- 2,700 a year: nine join the finger pieces of each oversized display hand.
- Each joins two hollow finger pieces at a fixed bend of 9 degrees; nothing moves.
- Datum: the bent centreline. The two mouths stand 42 mm apart along it, each square to it.
- Mouths: 100 mm bore, narrowing inward by 0.01 mm on the radius per mm; 107.5 mm outside.
- The joint should show as a narrower neck between the pieces.
- Each finger piece is set by hand to its own turn about its axis.
- Load: up to 0.6 kg beyond the joint, 200 mm out, at 30 m/s².
- Indoors.

At 2,700 a year one injection mould pays back in repetition, so a single ABS shape serves every joint.

The visible neck is 101 mm thick, about 3 mm under the pieces' edges all round. At each end a spigot 14 mm long and 99.9 mm across enters a mouth. It tapers as the mouth does and leaves a thin gap for glue. Round spigots let each piece be turned before the glue sets. A shoulder of 0.5 mm stops it.

The mould parts in the plane of the bend, and a slide from each end forms the hollow. The slides meet in the middle, so the hollow runs right through. Their axis lies 0.8 mm toward the inside of the bend, where it passes the middle of both mouths. They run straight while the spigots lean 4.5 degrees, so the wall just behind a spigot's end chamfer varies from about 1.7 to 3.9 mm, and on the thin side the chamfer leaves an end face only about 0.8 mm wide. I accept that: the load is 0.6 × 30 × 0.2 = 3.6 N m, about 0.5 MPa even if the wall were 1 mm all round.

The part in build123d (millimetres):

```python
"""Knuckle."""

import math
from build123d import *

DRAFT = 1.5
LEAD = 0.8  # lead-in of bores and spigots
SHELL_SLOPE = 0.01
FINGER_D = 101
FINGER_SOCKET = 100
FINGER_SPIGOT = 14
KNUCKLE = (42, 9)
SLOPE = math.tan(math.radians(DRAFT))


def facing(way, x=0, y=0, z=0):
    """The plane through a point that looks along "+x", "-y" and so on."""
    normal = [(way[1] == axis) * (1 if way[0] == "+" else -1) for axis in "xyz"]
    return Plane((x, y, z), x_dir=(0, 1, 0) if way[1] == "x" else (1, 0, 0), z_dir=normal)


def flipped(on):
    return Plane(on.origin, x_dir=on.x_dir, z_dir=-on.z_dir)


def belt(circles, grow=0):
    """The outline that runs anticlockwise round circles (u, v, r); a negative r is a hollow corner."""
    circles = [(Vector(u, v), r + grow) for u, v, r in circles]
    if len(circles) == 1:
        return Wire.make_circle(circles[0][1], Plane(circles[0][0]))
    runs, edges = [], []
    for (a, ra), (b, rb) in zip(circles, circles[1:] + circles[:1]):
        angle = math.atan2((b - a).Y, (b - a).X) - math.acos((ra - rb) / (b - a).length)
        out = Vector(math.cos(angle), math.sin(angle))
        runs.append((a + out * ra, b + out * rb))
    for (a, b), (c, _) in zip(runs, runs[1:] + runs[:1]):
        edges.append(Edge.make_line(a, b))
        if (c - b).length > 1e-6:
            edges.append(Edge.make_tangent_arc(b, b - a, c))
    return Wire(edges)


def corners(points):
    """The circles that round an anticlockwise polygon of (u, v) or (u, v, radius)."""
    circles = []
    for before, here, after in zip(points[-1:] + points[:-1], points, points[1:] + points[:1]):
        at, r = Vector(*here[:2]), here[2] if len(here) > 2 else 0
        a, b = (Vector(*before[:2]) - at).normalized(), (Vector(*after[:2]) - at).normalized()
        centre = at + (a + b) * (r / abs(a.cross(b).Z)) if r else at
        circles.append((centre.X, centre.Y, math.copysign(r, b.cross(a).Z)))
    return circles


def turned(profile, on=Plane.XY):
    """An anticlockwise profile of (r, z) or (r, z, radius), revolved about the plane's normal."""
    return on * Solid.revolve(Plane.XZ * Face(belt(corners(profile))), 360, Axis.Z)


def pad(on, circles, up, down=0, edge=0, slope=SLOPE):
    """A boss that leaves the plane with draft, to one side or both, its far edges rounded."""
    heights = [-down] * bool(down) + [0, up]
    solid = Solid.make_loft([on.offset(h) * belt(circles, -slope * abs(h)) for h in heights], ruled=True)
    level = lambda e, h: all(abs(on.to_local_coords(e @ t).Z - h) < 1e-3 for t in (0, 0.5))
    return solid.fillet(edge, [e for e in solid.edges() if any(h and level(e, h) for h in heights)]) if edge else solid


def moulding(skin, *hollows):
    with BuildPart() as shell:
        add(skin)
        for hollow in hollows:
            add(hollow, mode=Mode.SUBTRACT)
    return shell.part


KNUCKLE_R = KNUCKLE[0] / math.radians(KNUCKLE[1])
HALF_KNUCKLE = Pos(KNUCKLE_R, 0, 0) * Rot(0, KNUCKLE[1] / 2, 0) * Pos(-KNUCKLE_R, 0, 0)  # from its middle to one end; it bends toward x
FINGER_BORE = FINGER_SOCKET - 6.4


def finger_spigot(on):
    r = FINGER_SOCKET / 2 - 0.05
    end = r - SHELL_SLOPE * FINGER_SPIGOT
    return turned([(0, -1), (r, -1), (end, FINGER_SPIGOT - LEAD), (end - LEAD, FINGER_SPIGOT), (0, FINGER_SPIGOT)], on)


def knuckle_skin():
    start = Plane(HALF_KNUCKLE.inverse())
    with BuildPart() as skin:
        with BuildSketch(start):
            Circle(FINGER_D / 2)
        revolve(axis=Axis((KNUCKLE_R, 0, 0), (0, 1, 0)), revolution_arc=KNUCKLE[1])
        add([finger_spigot(Plane(HALF_KNUCKLE)), finger_spigot(flipped(start))])
    return skin.part


def knuckle_bore(way):
    return pad(facing(way, 0.8), [(0, 0, FINGER_BORE / 2 - 0.3)], 45, slope=-SHELL_SLOPE)


result = moulding(knuckle_skin(), knuckle_bore('+z'), knuckle_bore('-z'))
```
